Camera makers clamp their equipment to a pair of these under a drone.

Requirements, measured from the middle of the rail:
- Equipment clamps fit a 12 mm round rail.
- The rail hangs in two clamps at ±112, each 9 mm long with a 12 mm bore.
- Tees of a cross tube grip it at ±130, each 17 mm long with the same bore.
- A hard landing loads the rail with 90 N, at worst in the middle.
- It also twists each hanging clamp with 2.4 N m. The rail must pass that to the tee beside it without slipping. Clamp and tee have 2.5 mm cross holes for this, upright in the clamps and level in the tees.
- It is used outdoors and should be light.
- 6,000 are needed a year.

A light round rail is a tube. With a 1 mm wall, 90 N in the middle of the 224 mm between clamps gives 90 × 224 / 4 = 5.0 N m, and 59 MPa. Aluminium 6061-T6 yields at about 276 MPa, so drawn tube in that alloy will do.

Friction alone can't be trusted with the twist, so four holes for 2.5 mm spring pins go right through: upright at ±112, level at ±130. The 2.4 N m loads each wall with about 2,400 / 11 = 220 N, or 220 / (2.5 × 0.98) = 90 MPa at the hole's edge.

The tube is sawn to 278 mm, which ends it 0.5 mm beyond the tees. It is drilled in a jig, ground to 11.95 mm so that clamps slide on easily, given a 0.3 mm lead-in at each end, and anodised.

The model, in CadQuery:

```python
"""Payload rail. It runs along x from its end at the origin, so that its middle is at x = 139; z is up."""

import cadquery as cq

FIT = 0.05  # ground off the tube's diameter
TUBE_WALL = 1
TUBE_LEAD = 0.3
RAIL_D = 12
LOW_RAIL_L = 278
HANGER_Y = 112
CROSS_Y = 130
RAIL_PIN_D = 2.5
SIDES = (1, -1)


def pin_holes(plane, y):
    """Drills for a pair of cross holes, y to each side of the rail's middle."""
    return (
        cq.Workplane(plane)
        .pushPoints([(LOW_RAIL_L / 2 + t * y, 0) for t in SIDES])
        .circle(RAIL_PIN_D / 2)
        .extrude(RAIL_D, both=True)
    )


# a ground tube, with a lead-in at each end
piece = (
    cq.Workplane("YZ")
    .circle((RAIL_D - FIT) / 2)
    .extrude(LOW_RAIL_L)
    .faces("<X or >X")
    .chamfer(TUBE_LEAD)
)
bore = cq.Workplane("YZ").circle(RAIL_D / 2 - TUBE_WALL).extrude(LOW_RAIL_L)

result = piece.cut(bore).cut(pin_holes("XY", HANGER_Y)).cut(pin_holes("XZ", CROSS_Y))
```
